- Sits on a stepper motor's shaft and drives the wheel of a fine lift at a ratio of 1:3.
- The wheel is brass, with 60 teeth of module 0.8 and a 20° pressure angle. Its axis is 32 mm away.
- Heights count from the motor's mounting face. The wheel's rim lies at 17 to 23 mm.
- The shaft is 5 mm across and ends at 24 mm. Over its last 15 mm it has a flat, 2 mm from the axis.
- A plate 5 mm thick covers the motor's face, and another fixed part begins at 27 mm.
- Torque: 0.42 N·m at stall. Speed: 540 rpm at most. Both directions.
- Cleanroom grease, 18 to 26 °C.
- One in each machine, 40 a year.

A third of the wheel's 60 teeth is 20, and 0.8 x (20 + 60) / 2 gives the 32 mm between the axes. Twenty teeth at 20° are also enough to avoid undercut roots.

Each of these teeth meets the wheel three times as often as a wheel tooth meets the pinion, so the pinion gets the harder material: stainless steel against brass. At stall the tooth force is 420 N·mm / 8 mm = 53 N. On the 6 mm of shared width that bends a tooth with about 53 / (6 x 0.8 x 0.32) = 35 N/mm².

The teeth are 8 mm wide, from 16 to 24 mm, and overlap the wheel's rim by 1 mm on each side. They are 0.1 mm thinner than nominal, for running play.

Below them a 12 mm hub carries an M3 set screw that bears on the shaft's flat. Its 3.5 mm wall and the flat's depth just take a screw 4 mm long.

Bore and blank are finished in one chucking, so the teeth run true to the shaft. The part is passivated.

The model, in OpenSCAD:

```openscad
// Lift pinion. z = 0 lies 32 mm above the motor's mounting face.

$fn = 96;
eps = 0.01;

STEPPER_NEMA_D = 5;  // shaft diameter
GEAR_MODULE = 0.8;
PINION_TEETH = 20;
BACKLASH = 0.1;
PINION_Z = [-16, -8];
PINION_FOOT = -23;
GRUB_Z = -19.5;
PINION_HUB = 12;
PINION_GRUB_D = 3;  // set screw ISO4026 M3x4

// A shaft along z; both ends are chamfered.
module shaft(d, between, edge = 0.3) {
    r = d / 2;
    rotate_extrude()
        polygon([
            [0, between[0]], [r - edge, between[0]], [r, between[0] + edge],
            [r, between[1] - edge], [r - edge, between[1]], [0, between[1]]
        ]);
}

// Involute teeth of 20 degrees; first is the direction of one tooth.
module gear_teeth(teeth, between, first) {
    pitch = GEAR_MODULE * teeth / 2;
    base = pitch * cos(20);
    root = pitch - 1.25 * GEAR_MODULE;
    tip = pitch + GEAR_MODULE;
    steps = 5;

    function involute(r) =
        let (a = acos(min(base / r, 1))) tan(a) * 180 / PI - a;
    // half the angle that a tooth takes at radius r
    function half(r) =
        (PI * GEAR_MODULE / 2 - BACKLASH) / (2 * pitch) * 180 / PI
        + involute(pitch) - involute(r);

    translate([0, 0, between[0]])
        linear_extrude(between[1] - between[0])
            polygon([
                for (k = [0 : teeth - 1], side = [-1, 1], i = [0 : steps])
                    let (
                        n = side < 0 ? i : steps - i,
                        r = root + (tip - root) * n / steps,
                        a = first + 360 * k / teeth + side * half(r)
                    )
                    r * [cos(a), sin(a)]
            ]);
}

difference() {
    union() {
        shaft(PINION_HUB, [PINION_FOOT, PINION_Z[1]]);
        gear_teeth(PINION_TEETH, PINION_Z, 180 / PINION_TEETH - 90);
    }
    translate([0, 0, PINION_FOOT - eps])
        cylinder(d = STEPPER_NEMA_D, h = PINION_Z[1] - PINION_FOOT + 2 * eps);
    translate([0, 0, GRUB_Z])
        rotate([0, 90, 0])
            cylinder(d = PINION_GRUB_D, h = PINION_HUB / 2 + eps);
}
```
